A hospital trolley rolls on four castors, and each needs a seat on the base frame. Measured up from the castor's shoulder, its 28 mm stem is 73 mm long, has an M8 thread in each side at 25 mm, and is crossed at 59 mm by a turning brake rod, a 12 mm hexagon; threads and rod lie on parallel axes. The seat joins the flat side of a steel frame tube that runs parallel to these axes and spans 0 to 50 mm on the same scale. Loaded, a castor may carry 1,190 N with its wheel 65 mm off the stem's axis, indoors and with frequent wet wiping; 8,000 seats are needed a year.

The seat must hold the stem against 1,190 × 65 = 77 N·m and let the brake rod turn freely. I saw it from 32 x 2 mild steel tube, 73 mm long, so it supports the whole stem and its lower end stands on the castor's shoulder.

The tube's 28 mm bore would leave no room for a 28 mm stem, and welding pulls it out of round. It is therefore reamed to 28.5 after welding, which leaves a 1.75 mm wall. The bore is masked when the frame is powder coated.

Two cross holes go through both walls. The 8.5 mm pair at 25 mm lets an M8 bolt in from each side. The 16 mm pair at 59 mm clears the hexagon, 13.9 mm over its corners, by 1 mm all round. Its lower edge is at 51 mm, just above the frame tube and its weld.

CAD program (OpenSCAD, mm):

```openscad
// Castor socket. z is the height above the floor; the castor's shoulder is at z = 265.

$fn = 96;

SOCKET = [32, 2];
STEM_SEAT = 28.5;
BASE_Z = 265;
STEM_TOP = 338;
STEM_BOLT_Z = 290;
HEX_Z = 324;
HEX_HOLE = 16;
eps = 0.01;

// A drill through a piece that lies along z.
module cross_hole(z, d) {
    translate([0, 0, z])
        rotate([0, 90, 0])
            cylinder(d = d, h = 150, center = true);
}

difference() {
    translate([0, 0, BASE_Z])
        cylinder(d = SOCKET[0], h = STEM_TOP - BASE_Z);
    translate([0, 0, BASE_Z - eps])
        cylinder(d = STEM_SEAT, h = STEM_TOP - BASE_Z + 2 * eps);
    cross_hole(STEM_BOLT_Z, 8.5);
    cross_hole(HEX_Z, HEX_HOLE);
}
```
